- Locks the folding joint of a drone's arm by hand, and stays on the folding half when open.
- Distances run outwards along the arm from the hinge pin.
- Fixed half: M50 x 2 outside thread from 14 to 32 mm; its end face is at 32 mm. Its body, 51 mm across, ends at 10 mm, and the collar must stay clear of it as the faces wear.
- Folding half: a flange 47.6 mm across from 32 to 46 mm, a sleeve 43.6 mm across to 62 mm, then a 40 mm tube.
- It presses the flange on the end face with 1.2 kN, from 8 N m by hand in gloves, with the thread greased. Peak thrust adds 56 N m of bending, which can raise the pull to 2.3 kN.
- The faces may wear by 2 mm.
- It must not shake loose, and parks on the tube when open.
- Pesticide, mud.
- 8,000 a year.

This is a union nut. The M50 x 2 thread takes the fixed half, and a shoulder at 46 mm pulls on the back of the flange. Allowing for a 0.3 mm chamfer on the flange, the shoulder bears on about 200 mm², so 2.3 kN gives 12 MPa on average. The bore ahead of it, 47.8 mm, centres the flange.

Behind the shoulder the bore clears the sleeve and runs 2 mm past its end, so the collar can follow the wear. The mouth, at 12 mm, misses its need: it starts only 2 mm from the fixed body, so after 2 mm of wear it touches, and the collar could then feel tight without pressing the flange. It must be turned back to 12.5 mm, which leaves 0.5 mm and costs no grip, since the fixed half's thread begins at 14 mm. The tail fits the tube at 40.6 mm. Its groove, 43.4 mm across, holds an O-ring of 2 mm cord in 1.7 mm of room. The 15% squeeze gives the drag that stops it turning by itself and parks it when open.

Twenty-four ribs, 1.2 mm high on a 54 mm body, give gloves a grip. A plain hoop stiffens the mouth.

Ribs and tapered outside come from the die in A380. Thread, shoulder and groove are turned in one chucking, so they run true to each other. Paint protects the outside. The turned thread and shoulder stay bare and must be kept greased: dry, at a friction of 0.3, 8 N m would press the faces with only 0.5 kN.

CAD program (build123d, mm):

```python
"""Collar."""

import functools
from build123d import *

NOSE_END = 32
LOCK_D = 50
LOCK_PITCH = 2
LOCK_RELIEF = 4
FLANGE_END = 46
LOCK_RESERVE = 2  # how much further the collar can go as the faces wear
SLEEVE_D = 43.6
SLEEVE_END = 62
COLLAR_FROM, COLLAR_KNEE, COLLAR_END, COLLAR_D, COLLAR_TAIL, COLLAR_BORE, COLLAR_RIBS, RIB_H = 12, 47, 81, 55, 45, 40.6, 24, 1.2
COLLAR_HOOP = 9  # the plain band round its mouth
ORING_AT, ORING_GROOVE = 68, (43.4, 2.5)


def outline(plane, *points):
    """A closed sketch through the points: half a section to revolve, or a shape to extrude."""
    with BuildSketch(plane) as sketch:
        Polygon(*points, align=None)
    return sketch.sketch


STOCK = 0.5  # left on cast faces that are machined
LOCK_CORE = LOCK_D / 2 - 0.541 * LOCK_PITCH
COLLAR_THREAD, COLLAR_STEP, COLLAR_WIDE = NOSE_END + 1, SLEEVE_END + LOCK_RESERVE, SLEEVE_D + 0.6
COLLAR_RELIEF = COLLAR_THREAD + LOCK_RELIEF


def collar_core():
    """The bore as cast, from the mouth to the tail."""
    return [(COLLAR_FROM - STOCK, LOCK_CORE - 0.25), (FLANGE_END - STOCK, LOCK_CORE - 0.8), (FLANGE_END - STOCK, COLLAR_WIDE / 2 - 0.3),
            (COLLAR_STEP - STOCK, COLLAR_WIDE / 2 - 0.7), (COLLAR_STEP - STOCK, COLLAR_BORE / 2 - 0.3), (COLLAR_END, COLLAR_BORE / 2 - 0.8)]


@functools.cache
def collar_casting():
    mouth, hoop, r, tail = COLLAR_FROM - STOCK, COLLAR_FROM + COLLAR_HOOP, COLLAR_D / 2, COLLAR_TAIL / 2
    with BuildPart() as ribs:
        with BuildSketch(Plane.YZ.offset(mouth)):
            with PolarLocations(r - 2, COLLAR_RIBS):
                Rectangle(10, 3.6)
        extrude(amount=COLLAR_END - mouth - 10, taper=0.8)
        revolve(outline(Plane.XY, (mouth, 0), (mouth, r + RIB_H), (COLLAR_KNEE, r - 0.8 + RIB_H), (COLLAR_END - 12, tail + 1), (COLLAR_END - 12, 0)), Axis.X, mode=Mode.INTERSECT)
    with BuildPart() as collar:
        revolve(outline(Plane.XY, (mouth, 0), (mouth, r + RIB_H + 0.1), (hoop, r + RIB_H - 0.1), (hoop + 3, r - 0.3), (COLLAR_KNEE, r - 0.8), (COLLAR_END - 3, tail + 0.8), (COLLAR_END, tail), (COLLAR_END, 0)), Axis.X)
        add(ribs.part)
        revolve(outline(Plane.XY, (mouth, 0), *collar_core(), (COLLAR_END, 0)), Axis.X, mode=Mode.SUBTRACT)
    return collar.part


thread, bore, groove, wide = LOCK_D / 2, COLLAR_BORE / 2, ORING_GROOVE[0] / 2, COLLAR_WIDE / 2
near, far = ORING_AT - ORING_GROOVE[1] / 2, ORING_AT + ORING_GROOVE[1] / 2
with BuildPart() as collar:
    add(collar_casting())
    revolve(outline(Plane.XY, (COLLAR_FROM - 1, 0), (COLLAR_FROM - 1, 35), (COLLAR_FROM, 35), (COLLAR_FROM, thread + 0.3), (COLLAR_FROM + 0.3, thread), (COLLAR_THREAD, thread),
                    (COLLAR_THREAD, thread + 0.2), (COLLAR_RELIEF, thread + 0.2), (COLLAR_RELIEF, LOCK_CORE), (FLANGE_END, LOCK_CORE), (FLANGE_END, wide), (COLLAR_STEP, wide), (COLLAR_STEP, bore),
                    (near, bore), (near, groove), (far, groove), (far, bore), (COLLAR_END + 1, bore), (COLLAR_END + 1, 0)), Axis.X, mode=Mode.SUBTRACT)

result = collar.part
```
